- Last gear of a toy's wheel drive; it turns the axle.
- Mates with a nylon pinion: 10 teeth, module 0.5, pressure angle 25°, profile shift +0.2, 8.44 mm from the axle's centre. The reduction here is 2.4:1.
- Axle: 2 mm steel, knurled over 3.8 mm; the gear must turn with it.
- Room along the axle: 4.1 mm, between a fixed boss and a fixed post beside the axle. Just behind the post's end, the neighbouring wheel passes 1.4 mm from the axle's centre.
- Torque: 0.032 N m running at 123 rpm, 0.063 at the motor's limit, 0.18 when a child shoves the toy.
- Greased, in a closed case, indoors.
- 200,000 a year.

The shove sizes this gear. With 24 teeth the pitch radius is 6 mm, so 0.18 N m puts 30 N on a tooth. A face of 3.8 mm and a form factor of about 0.4 give 30 / (3.8 × 0.5 × 0.4) = 39 MPa. Acetal bears about 65, and it runs well against the nylon pinion.

The teeth have the pinion's 25° and a shift of −0.2, which matches its +0.2. The tip diameter is 12.8 mm.

The bore is 1.97 mm and is pressed over the knurl, so there is no key or screw. Injection moulding gives teeth and bore in one shot. The gate sits in a ring sunk 0.5 mm into one face. Its stub would otherwise rub on the neighbouring wheel, which leaves only a few tenths of room.

CAD program (build123d, mm):

```python
"""Axle gear."""

import math
from build123d import *

Z = Vector(0, 0, 1)
SIDES = (1, -1)  # the two flanks of a tooth
DRAFT = 0.7  # degrees, for a bar that is given no other; the bore is straight and the gate's ring has 10
MODULE, BACKLASH = 0.5, 0.1
STAGES = [(8, 30), (9, 27), (9, 27), (10, 24)]  # teeth of pinion and wheel
FACES, PRESSURES, SHIFTS, PINION_TIPS = [1.3, 1.6, 2.4, 3.8], [20, 20, 25, 25], [0.45, 0.45, 0.35, 0.2], [0.75, 0.75, 0.8, 0.8]
AXLE_D = 2
GATE_WELL, GATE_WELL_DEEP = (2.7, 4.5), 0.5  # the sunk ring in each wheel's flat face, which keeps the gate's stub off the next gear
KNURL_PRESS = 0.03


def cos(degrees):
    return math.cos(math.radians(degrees))


def sin(degrees):
    return math.sin(math.radians(degrees))


def tan(degrees):
    return math.tan(math.radians(degrees))


def post(at, way, d, length, draft=DRAFT):
    """A round bar from this point, where it is d across; it narrows by the draft, and a negative one widens it."""
    plane = Plane(Vector(at), z_dir=way)
    return Solid.make_cone(d / 2, d / 2 - length * tan(draft), length, plane) if draft else Solid.make_cylinder(d / 2, length, plane)


def teeth(stage, is_pinion):
    """The involute outline of a stage's pinion or wheel, with a tooth on +X; pinions are shifted out and have shortened tips."""
    count, pressure = STAGES[stage][not is_pinion], PRESSURES[stage]
    shift, pitch = SHIFTS[stage] * (1 if is_pinion else -1), MODULE * count / 2
    base, root, tip = pitch * cos(pressure), pitch - MODULE * (1.25 - shift), pitch + MODULE * (shift + (PINION_TIPS[stage] if is_pinion else 1))
    involute = lambda r: math.degrees(math.tan(math.acos(base / r)) - math.acos(base / r))
    half = lambda r: math.degrees((MODULE * (math.pi / 2 + 2 * shift * tan(pressure)) - BACKLASH / 2) / (2 * pitch)) + involute(pitch) - involute(max(r, base))
    start = max(base, root + 0.1)
    foot = start / root if pressure > 20 else 1  # the strong teeth keep their thickness down to the root
    with BuildSketch() as gear:
        with BuildLine():
            for k in range(count):
                at = lambda r, s, k=k: (r * cos(360 * k / count + s * half(r)), r * sin(360 * k / count + s * half(r)))
                for s in SIDES:
                    Line(at(root, s * foot), at(start, s))
                    ThreePointArc(at(start, s), at(0.6 * start + 0.4 * tip, s), at(tip, s))
                Line(at(tip, -1), at(tip, 1))
                Line(at(root, foot), at(root, -foot, k + 1))
        make_face()
    return gear.sketch


def gear_bore(d, length):
    return [post((0, 0, 0), Z, d, length, 0), post((0, 0, 0), Z, d + 0.4, 0.2, 45)]


def gate_well():
    inner, outer = GATE_WELL
    return post((0, 0, 0), Z, 2 * outer, GATE_WELL_DEEP, 10).cut(post((0, 0, 0), Z, 2 * inner, GATE_WELL_DEEP, -10))


with BuildPart() as gear:
    extrude(teeth(-1, False), amount=FACES[-1], dir=Z)
    add([*gear_bore(AXLE_D - KNURL_PRESS, FACES[-1]), gate_well()], mode=Mode.SUBTRACT)

result = gear.part
```
